- Two battery packs are lowered by hand, side by side, into a bay in a drone's deck. This part leads them in and keeps them off the sheet's edge.
- Datum: centre of the bay on the deck's top face; x across, y rearward, z up.
- Deck opening: 244 x 171 mm.
- Packs: 114 x 168 mm each, 6.7 kg, centred on x = ±60.5, so 7 mm apart.
- Fixings in the deck: M4 at x = ±131, y = -38; M5 at x = 0, y = ±97.
- Room: the packs' heads overhang the deck at z = 6, screw heads included. Latch blocks stand from x = ±126.5 outward, y = -72 to -46.
- Load: knocks from packs put in askew. Other parts hold them in flight.
- Rain, spray mist, -10 to 45 °C.
- Yearly need: 4,000.

A flared frame with a divider and tabs is one moulding. In PA6-GF30 the frame and the fin take the knocks of a 6.7 kg pack.

The frame is 4.5 mm high, which clears the packs' heads by 1.5 mm. Its foot is upright for 1 mm and measures 237 x 170 mm inside; from there the mouth opens at 45° to 244 x 177 at the top. The pair of packs measures 235 x 168, so each side has 1 mm of play at the foot. The foot also stands inside the deck's opening, so a pack meets plastic before sheet. The upright land is there because a flare down to the deck would run out in a bare 45° edge, which can chip under knocks and cut a hand.

A 4 mm fin runs down the middle and reaches 22 mm into the bay. It leaves 1.5 mm to each pack and is there to keep a tilted one from striking its neighbour.

The fin is thickest at its ends. Its deep part stops 1 mm short of the frame, so each end hangs by a strip 4.5 mm high. A pack's weight, 66 N, pushed sideways at the lower edge twists each strip with 66 x 24 / 2 = 792 N mm. In a fin of even thickness the strip would be about 3 mm thick and see 792 / (0.23 x 4.5 x 3²) = 85 MPa in shear, and moist PA6-GF30 bears about 60. So the fin widens from 4 to 8 mm between y = ±80 and ±84, over its full depth, and its upper part widens on into the frame. The strip is then about 7 mm thick, less at the top and more at the foot, and sees 792 / (0.23 x 7 x 4.5²) = 24 MPa. The packs' corners, rounded to 8 mm, leave the room.

The four tabs are only 2.5 mm thick, so that button heads on them stay below the packs: an M5 head ends at 5.25 mm. Outside, the frame is 250 mm wide and passes the latch blocks by 1.5 mm.

The part in CadQuery (millimetres):

```python
"""Battery guide. The flared mouth of the bay, with a fin between the packs."""

import cadquery as cq

WALL = 2.5  # mouldings and thin die castings
CLEAR = {3: 3.4, 4: 4.5, 5: 5.5, 6: 6.6, 8: 9}  # ISO 273 medium


def both(x, *ys):
    return [(side * x, y) for side in (1, -1) for y in ys]


MEMBER_INSET = 12
MEMBER_YS = (133, 303)  # webs of the members ahead of and behind the batteries
PACK_X = 60.5
PACK_Y = 218
PACK_W = 114
PACK_L = 168
GUIDE_H = 4.5
GUIDE_LAND = 1  # the foot is upright below the flare, so that it has no bare edge
GUIDE_SCREWS = both(131, 180)
GUIDE_BOLTS = [(0, MEMBER_YS[0] - MEMBER_INSET), (0, MEMBER_YS[1] + MEMBER_INSET)]


def rounded(length, width, r):
    return cq.Sketch().rect(length, width).vertices().fillet(r)


def fin_ends(y, z, draft):
    """Wedges at both ends of the fin, 8 wide where the packs end, that narrow by their draft from z = 0 toward z."""
    tip = PACK_L / 2 - 8
    half = (y - tip) / 2
    wedge = (
        cq.Workplane("XY")
        .workplane(invert=z < 0)
        .polyline([(0, tip), (half, y), (-half, y)])
        .close()
        .extrude(abs(z), taper=draft)
    )
    return wedge.union(wedge.mirror("XZ"))


screws, bolts = [[(x, y - PACK_Y) for x, y in spots] for spots in (GUIDE_SCREWS, GUIDE_BOLTS)]
foot = (2 * PACK_X + PACK_W + 2, PACK_L + 2)
mouth = [size + 2 * (GUIDE_H - GUIDE_LAND) for size in foot]

frame = cq.Workplane("XY").placeSketch(rounded(mouth[0] + 6, mouth[1] + 6, 10)).extrude(GUIDE_H, taper=2)
screw_ears = (
    cq.Workplane("XY")
    .pushPoints([(x - 3 * x / abs(x), y) for x, y in screws])
    .placeSketch(rounded(18, 12, 5))
    .extrude(WALL, taper=2)
)
bolt_ears = cq.Workplane("XY").pushPoints(bolts).placeSketch(rounded(24, 16, 5)).extrude(WALL, taper=2)

flare = (
    cq.Workplane("XY", origin=(0, 0, GUIDE_H))
    .workplane(invert=True)
    .placeSketch(rounded(*mouth, 8))
    .extrude(GUIDE_H - GUIDE_LAND, taper=45)
)
land = cq.Workplane("XY").placeSketch(rounded(*foot, 8 - GUIDE_H + GUIDE_LAND)).extrude(GUIDE_LAND)

fin_top = cq.Workplane("XY").rect(4, mouth[1] + 2).extrude(GUIDE_H, taper=12)
fin = cq.Workplane("XY").workplane(invert=True).rect(4, PACK_L).extrude(22, taper=1)

result = (
    frame.union(screw_ears)
    .union(bolt_ears)
    .cut(flare)
    .cut(land)
    .union(fin_top)
    .union(fin)
    .union(fin_ends(mouth[1] / 2 + 1, GUIDE_H, 12))  # they carry the fin's twist into the frame
    .union(fin_ends(PACK_L / 2, -22, 1))
    .cut(cq.Workplane("XY").pushPoints(screws).circle(CLEAR[4] / 2).extrude(WALL))
    .cut(cq.Workplane("XY").pushPoints(bolts).circle(CLEAR[5] / 2).extrude(WALL))
)
```
